Inside a pipe crawler's hull, this bracket holds the two bevel pinions that drive the rear axles, and carries the plate with both motors. Taking the rear axle's centre as origin (x forward, z up), the pinions turn about lines along x at y ±19, z 0, each in two 20 × 32 × 7 mm bearings that with their spacer fill x 33 to 52.8; the motor plate, 74 wide and 52 high about the same height, sits against x 53, the hull's floor is flat at z −33, and the rear axles, with their bevel wheels, have their inner ends at |y| 19.8; the unit is lowered between them. Each pinion carries up to 10 N m, about 780 N at its teeth, in both directions, and the unit must return to the same gear mesh after every repair; the hull is dry, and 200 brackets are needed a year.

The mesh depends on where four bearings sit above one floor, so I mill the bracket from solid 6061-T6. Both bearing bores and the motor plate's dowel holes are cut from the front face in one set-up.

The upright is 21 mm thick. Each 32 mm seat is 20 mm deep, which leaves the bearings 0.2 mm of end play once the motor plate closes them in, and a 1 mm lip behind stops the outer ring.

The foot runs rearward under the axle. At 38 mm wide it passes down between the axles' ends, and at 10 mm thick it takes four M4 screws. The teeth then mesh over the base, not beyond its end.

Two 6 mm dowels bring it back to the same place. One sits in a round hole right under the axle, where the mesh is set. The other sits in a slot, so the pair never fights over spacing.

Four M4 threads and two 4 mm dowels take the motor plate.

The model, in OpenSCAD:

```openscad
/*
Motor bracket.

x counts from the crawler's middle axle, 130 mm ahead of the rear one; only PINION_BEARINGS counts from the rear axle.
*/

$fn = 96;
eps = 0.01;

PITCH = 0.7;  // M4
CLEAR = 4.5;
LEAD_IN = 0.4;
SLIP = 0.04;
TIGHT = 0.02;
SLIDE = 0.01;  // over size: seats that a standing outer ring slides into
AXLE_PITCH = 130;
BAY_FLOOR = -33;
PINION_BEARINGS = [33, 45.8];
MOTOR_X = -69;
MOTOR_Y = 19;
BRACKET_X = [-98, -77];
BRACKET_Y = 37;
BRACKET_Z = 26;
FOOT_T = 10;
SIDES = [-1, 1];  // right, left
PLATE_SCREWS = [for (s = SIDES, k = SIDES) [s * 31, k * 21]];
PLATE_DOWELS = [for (s = SIDES) [0, s * 20]];
FOOT_SCREWS = [for (x = [-129, -116], s = SIDES) [x, s * 12]];
FOOT_X = -138;
FOOT_DOWELS = [[-130, 0], [-114, 0]];
FOOT_DOWEL_D = 6;

back = BRACKET_X[0];
front = BRACKET_X[1];
foot = BAY_FLOOR + FOOT_T;
axes = [for (s = SIDES) [s * MOTOR_Y, 0]];

// Places on the plate's front face, with z pointing out of it; points are [y, z].
module on_front(points)
    for (p = points)
        translate([front, p[0], p[1]]) rotate([0, 90, 0]) children();

// Places on top of the foot; points are [x, y].
module on_foot(points)
    for (p = points)
        translate([p[0], p[1], foot]) children();

// A hole down from z = 0, with the drill's point, and a 90 degree countersink of that diameter.
module drill(d, depth, point = false, sink = 0) {
    translate([0, 0, -depth]) cylinder(d = d, h = depth + eps);
    if (point)
        translate([0, 0, -depth - 0.3 * d]) cylinder(r1 = 0, r2 = d / 2, h = 0.3 * d);
    if (sink > 0)
        translate([0, 0, -(sink - d) / 2])
            cylinder(r1 = d / 2, r2 = sink / 2 + eps, h = (sink - d) / 2 + eps);
}

module seat(d, depth) drill(d, depth, sink = d + 2 * LEAD_IN);

// Blind thread for a screw that ends at that depth.
module tap(size, depth) {
    run_out = round(17 * PITCH) / 10;
    drill(size, depth + run_out);
    drill(size - PITCH, depth + 2 * run_out, point = true);
}

// Blind hole for a pin.
module ream(d, depth, under = TIGHT) {
    seat(d - under, depth);
    drill(d - 0.2, depth + 0.7, point = true);
}

difference() {
    union() {
        translate([back, -BRACKET_Y, BAY_FLOOR])
            cube([front - back, 2 * BRACKET_Y, BRACKET_Z - BAY_FLOOR]);
        translate([FOOT_X, -19, BAY_FLOOR])
            cube([back - FOOT_X + eps, 38, FOOT_T]);
    }
    // bearings 6804, with 0.2 of end play
    on_front(axes) seat(32 + SLIDE, front - (PINION_BEARINGS[0] - AXLE_PITCH));
    on_front(axes) drill(29, front - back + eps);
    on_front(PLATE_SCREWS) tap(4, front - (MOTOR_X - 16));
    on_front(PLATE_DOWELS) ream(4, 6);
    on_foot(FOOT_SCREWS) drill(CLEAR, FOOT_T + eps);
    // under the bevels' apex; the second dowel sits in a slot
    on_foot([FOOT_DOWELS[0]]) drill(FOOT_DOWEL_D + TIGHT, FOOT_T + eps);
    on_foot([FOOT_DOWELS[1]])
        hull()
            for (s = SIDES)
                translate([s, 0, 0]) drill(FOOT_DOWEL_D + SLIP, FOOT_T + eps);
}
```
